Please design the terminal piece for the ends of a battery's cell row. It takes 71 A from the last cell's pole to a bolted copper bar.

Measure from the bolt's axis, at the level of its seat:
- The seat is an M6 threaded insert with a 12 mm flange.
- The aluminium pole is centred 34 mm away at the same level, 18 mm long and 20 mm across.
- The copper bar lies on top. It is up to 17 mm wide and reaches 8.5 mm from the axis toward the pole.
- A 6 mm nickel voltage tap lands on top at 47 mm, beyond the pole. It stops 6.5 mm short of the centre line, and comes from the left at one end of the row and from the right at the other.
- An insulating plate lies 1.2 mm below.

The cell can shift by 1 mm as it swells; its pole must not take that load. Room ends at 59 mm, beyond the pole, 15 mm to each side and 12 mm above. An earthed wall stands 12 mm behind the bolt: keep 2 mm of air. Yearly need: 160,000.

One end is welded and the other bolted, and the distance between them changes. The tab is stamped from a pack of soft aluminium 1350 foils, which can be laser welded to the pole. Bare aluminium grows an oxide that would spoil the bolted contact, so the seat must be brushed and greased just before bolting.

It is 24 mm wide and 1.9 mm thick. The 6.4 mm bolt hole leaves the smallest section: 71 A / (17.6 x 1.9 mm²) = 2.1 A/mm².

An arch 3.2 mm high takes up the cell's movement by bending. Its middle is 17 mm from the bolt. There its feet just fit between the copper bar's edge at 8.5 mm and the pole's edge at 25 mm, so both joints lie on flat metal.

A solid arch is too stiff to spare the pole. To give 1 mm its bends must yield, and even soft 1350 (28 MPa) then loads the pole with 2 x (28 x 24 x 1.9² / 4) / 3.2 = 380 N. So the tab is a pack of 19 soft foils of 0.1 mm, pressure-welded into one piece on both flats and left loose in the arch, from 9 to 25 mm. They push with only 380 / 19 = 20 N, and the section for the current is the same as a solid strip's. The foils touch; the model draws them 0.01 mm apart.

The tab runs on to 51 mm, 8 mm past the pole, to give the tap its seat. Behind the bolt it stops at 8 mm, about 4 mm from the earthed wall. A 3 mm hole marks the pole's centre for the welder. The tab is symmetrical about its length, so one part serves both ends of the row.

The model, in FreeCAD:

```python
"""End tab. From the terminal seat, at its origin, over an arch to the last pole."""

import math

import FreeCAD as App
import Part
from FreeCAD import Vector

LUG = {5: 5.3, 6: 6.4, 8: 8.4}  # holes in lugs and bars
FILM = 0.5
CORNER_R = 2  # cut sheets, bars and boards
CELLS = 8
CELL = (50, 160, 115.5)
PAD_T = 2
PITCH = CELL[0] + PAD_T
CELL_X = [(k - (CELLS - 1) / 2) * PITCH for k in range(CELLS)]
CELLS_L = CELLS * PITCH - PAD_T
STRAP_PLAY = 1
END = (14, CELL[1] + 2 * (FILM + STRAP_PLAY), 90)
END_X = CELLS_L / 2 + PAD_T + END[0] / 2
BAR_T = 1.9
CELL_LINK = (76, 24)
LINK_ARCH = 3.2
LINK_CROWN = 7
SIGHT_D = 3
END_TAB_REACH, END_TAB_ARCH, END_TAB_TOE, END_TAB_HEEL = END_X - CELL_X[-1], 17, 8, 17  # from the seat to the pole and to the arch; beyond seat and pole
FOILS, FOIL_GAP, LOOSE_L = 19, 0.01, 16  # pressure-welded on both flats, and loose over this length at the arch; they touch, and the gap only shows where they part


def profile(corners):
    """An outline through corners (u, v) or (u, v, radius), with u along x and v along z."""
    points = [Vector(c[0], 0, c[1]) for c in corners]
    bends = []
    for corner, last, point, following in zip(corners, points[-1:] + points[:-1], points, points[1:] + points[:1]):
        if len(corner) == 2:
            bends.append([point])
            continue
        radius = corner[2]
        back = (last - point).normalize()
        ahead = (following - point).normalize()
        half = back.getAngle(ahead) / 2
        reach = radius / math.tan(half)
        middle = point + (back + ahead).normalize() * (radius / math.sin(half) - radius)
        bends.append([point + back * reach, middle, point + ahead * reach])
    edges = []
    for bend, following in zip(bends, bends[1:] + bends[:1]):
        if len(bend) == 3:
            edges.append(Part.Arc(*bend).toShape())
        edges.append(Part.LineSegment(bend[-1], following[0]).toShape())
    return Part.Face(Part.Wire(edges))


def strip_sides(line, t, r):
    """The corners of the right and left side of a strip of thickness t along a middle line, with inside radius r at each bend."""
    points = [Vector(u, v, 0) for u, v in line]
    ways = [(b - a).normalize() for a, b in zip(points, points[1:])]
    sides = {-1: [], 1: []}
    for point, before, after in zip(points, ways[:1] + ways, ways + ways[-1:]):
        across = Vector(0, 0, 1).cross(before + after) * (t / 2 / (1 + before.dot(after)))
        turn = before.cross(after).z
        for side, corners in sides.items():
            c = point + across * side
            corners.append((c.x, c.y, r if turn * side > 0 else r + t) if abs(turn) > 1e-6 else (c.x, c.y))
    return sides[-1], sides[1]


def strip(line, t, r):
    one_side, other = strip_sides(line, t, r)
    return profile(one_side + other[::-1])


def arch_line(start, middle, end):
    """The middle line of a link from one x to another; its arch gives as the cells swell."""
    low, high, crown = BAR_T / 2, BAR_T / 2 + LINK_ARCH, LINK_CROWN / 2
    return [(start, low), (middle - crown - LINK_ARCH, low), (middle - crown, high), (middle + crown, high), (middle + crown + LINK_ARCH, low), (end, low)]


def foil_parting(line, level):
    """The section of the gap between two foils, at a level above the middle line; all foils bend round the same centres."""
    lower, upper = [strip_sides(line, 2 * v, 1.5 * BAR_T - v)[1] for v in (level - FOIL_GAP / 2, level + FOIL_GAP / 2)]
    return profile(lower + upper[::-1])


section = strip(arch_line(-END_TAB_REACH - END_TAB_HEEL, -END_TAB_ARCH, END_TAB_TOE), BAR_T, BAR_T)
p = section.translated(Vector(0, -CELL_LINK[1] / 2, 0)).extrude(Vector(0, CELL_LINK[1], 0))
upright = [e for e in p.Edges if isinstance(e.Curve, Part.Line) and abs(e.tangentAt(e.FirstParameter).z) > 0.999]
p = p.makeFillet(CORNER_R, upright)
p = p.cut(Part.makeCylinder(LUG[6] / 2, BAR_T))  # lug M6
p = p.cut(Part.makeCylinder(SIGHT_D / 2, BAR_T, Vector(-END_TAB_REACH, 0, 0)))
loose = arch_line(-END_TAB_ARCH - LOOSE_L / 2, -END_TAB_ARCH, -END_TAB_ARCH + LOOSE_L / 2)
for k in range(1, FOILS):
    parting = foil_parting(loose, (k / FOILS - 0.5) * BAR_T)
    p = p.cut(parting.translated(Vector(0, -CELL_LINK[1], 0)).extrude(Vector(0, 2 * CELL_LINK[1], 0)))

result = p
Part.show(result)
```
